- Closes the top of a fan motor and holds its upper bearing.
- Datum: axis; z = 0 at the seats in the can's rim.
- Can: 64.44 mm bore, 69 mm outside. Four notches, 14.1 mm wide, at -30° and every 90°; prongs beside them fold over at z 2.28.
- Bearing: a 16 mm ball with its centre at z 12.3, on an 8 mm shaft. A spring plate under it takes three 3 mm rivets at radius 17.5, at 0°, 120° and 240°.
- Inside: the commutator reaches z 0, and a 16 mm thrust washer z 6.5.
- Outside: the fan's hub turns above z 26.
- Cooling air must leave through it, under the fan.
- Load: a balanced rotor of about 0.6 kg at 3,200 rpm.
- Damp air. 100,000 a year.

The thrust washer needs height above the commutator, so the bracket is a shallow hat: its underside rises to z 8, and a boss in the middle carries the bearing. The boss ends at z 20.8, 5 mm below the hub.

Inside the boss a cone at 35° to the axis seats the ball, so the bearing aligns with its partner. The shaft passes through an 8.8 mm hole.

I draw it from 2.28 mm DC01 steel, pierce and trim it, and plate it with zinc. The sheet's thickness brings the lugs level with the prongs' fold.

The disc is 0.05 mm smaller than the can's bore and centres the bearing. Only its four 14 mm lugs reach out over the rim, steel on steel, so staking doesn't shift the height.

Two 8 x 16 mm windows at radius 25 cut through the hat's step and let the air out both upward and sideways.

CAD program (FreeCAD, mm):

```python
"""End bracket."""

from math import cos, radians, sin, tan
import FreeCAD as App
import Part
from FreeCAD import Vector

VENT_CORNER = 2
PORT_ANGLE = -30
CAN_H = 73
CAN_R = 34.5
CAN_T = 2.28
CAN_IN = CAN_R - CAN_T
HAT_H, HAT_FOOT, HAT_TOP, DRAW_R = 8, 27, 25, 2.5
HAT_VENT_ANGLES, HAT_VENT_R, HAT_VENT_W, HAT_VENT_L = (90, -90), 25, 16, 8
REGISTER_FIT = 0.05
LOCKS = 4
LOCK_W = 14
BOSS_CORNER = 1.9
SHAFT_HOLE = 8.8
BALL_R = 8
SEAT_ANGLE, SEAT_SINK, BOSS_H = 35, 4.3, 10.5
RIVETS = 3
RIVET_R = 17.5
RIVET_HOLE = 3.2

ORIGIN, Z = Vector(0, 0, 0), Vector(0, 0, 1)


def bend(before, corner, after, radius, offset):
    """Start, middle and end of a bend's arc, offset to the left of a middle line with the given bend radius."""
    u, v = (before - corner).normalize(), (after - corner).normalize()
    half = u.getAngle(v) / 2
    inward = (u + v).normalize()
    center = corner + inward * (radius / sin(half))
    left_turn = (corner - before).cross(after - corner).y < 0
    r = radius - offset if left_turn else radius + offset
    start = center + (corner + u * (radius / tan(half)) - center) * (r / radius)
    end = center + (corner + v * (radius / tan(half)) - center) * (r / radius)
    return start, center - inward * r, end


def strip(points, gauge, *radii):
    """The section of a bent sheet with level ends, from its middle line and the inside radius of each bend."""
    points = [Vector(x, 0, z) for x, z in points]
    corners = list(zip(points, points[1:], points[2:], radii))
    upper = [bend(a, b, c, r + gauge / 2, gauge / 2) for a, b, c, r in corners]
    lower = [bend(a, b, c, r + gauge / 2, -gauge / 2) for a, b, c, r in corners]
    first, last, up = points[0], points[-1], Vector(0, 0, gauge / 2)

    edges = []
    at = first + up
    for start, middle, end in upper:
        edges += [Part.makeLine(at, start), Part.Arc(start, middle, end).toShape()]
        at = end
    edges += [Part.makeLine(at, last + up), Part.makeLine(last + up, last - up)]
    at = last - up
    for start, middle, end in reversed(lower):
        edges += [Part.makeLine(at, end), Part.Arc(end, middle, start).toShape()]
        at = start
    edges += [Part.makeLine(at, first - up), Part.makeLine(first - up, first + up)]
    return Part.Face(Part.Wire(edges))


def seat_r(height):
    """Middle of the sheet in a bearing's conical seat, at a height over the middle of the flat."""
    return (BALL_R + CAN_T / 2 - (height + CAN_T / 2 - SEAT_SINK) * sin(radians(SEAT_ANGLE))) / cos(radians(SEAT_ANGLE))


def drawn_bracket(radius):
    mid, top = CAN_T / 2, HAT_H + CAN_T / 2
    section = strip([(0, top + BOSS_H), (seat_r(BOSS_H), top + BOSS_H), (seat_r(0), top), (HAT_TOP, top),
                     (HAT_FOOT, mid), (radius, mid)], CAN_T, BOSS_CORNER, DRAW_R, DRAW_R, DRAW_R)
    # Start the revolution in a vent, so that its seam doesn't split the hat's wall
    return section.rotated(ORIGIN, Z, HAT_VENT_ANGLES[0]).revolve(ORIGIN, Z, 360)


lock = Part.makeBox(CAN_R, LOCK_W, CAN_H, Vector(CAN_R / 2, -LOCK_W / 2, 0))
outline = (
    Part.makeCylinder(CAN_IN - REGISTER_FIT / 2, CAN_H)
    .multiFuse([lock.rotated(ORIGIN, Z, i * 360 / LOCKS) for i in range(LOCKS)])
    .rotated(ORIGIN, Z, PORT_ANGLE)
)
vent = Part.makeBox(HAT_VENT_L, HAT_VENT_W, CAN_H, Vector(HAT_VENT_R - HAT_VENT_L / 2, -HAT_VENT_W / 2, 0))
upright = [e for e in vent.Edges if abs(e.tangentAt(e.FirstParameter).z) > 0.5]
vent = vent.makeFillet(VENT_CORNER, upright)
for angle in HAT_VENT_ANGLES:
    outline = outline.cut(vent.rotated(ORIGIN, Z, angle))

shaft_hole = Part.makeCylinder(SHAFT_HOLE / 2, CAN_H)
rivet_hole = Part.makeCylinder(RIVET_HOLE / 2, CAN_H, Vector(RIVET_R, 0, 0))
rivet_holes = [rivet_hole.rotated(ORIGIN, Z, i * 360 / RIVETS) for i in range(RIVETS)]

result = drawn_bracket(CAN_R).common(outline).cut([shaft_hole] + rivet_holes).removeSplitter()
Part.show(result)
```
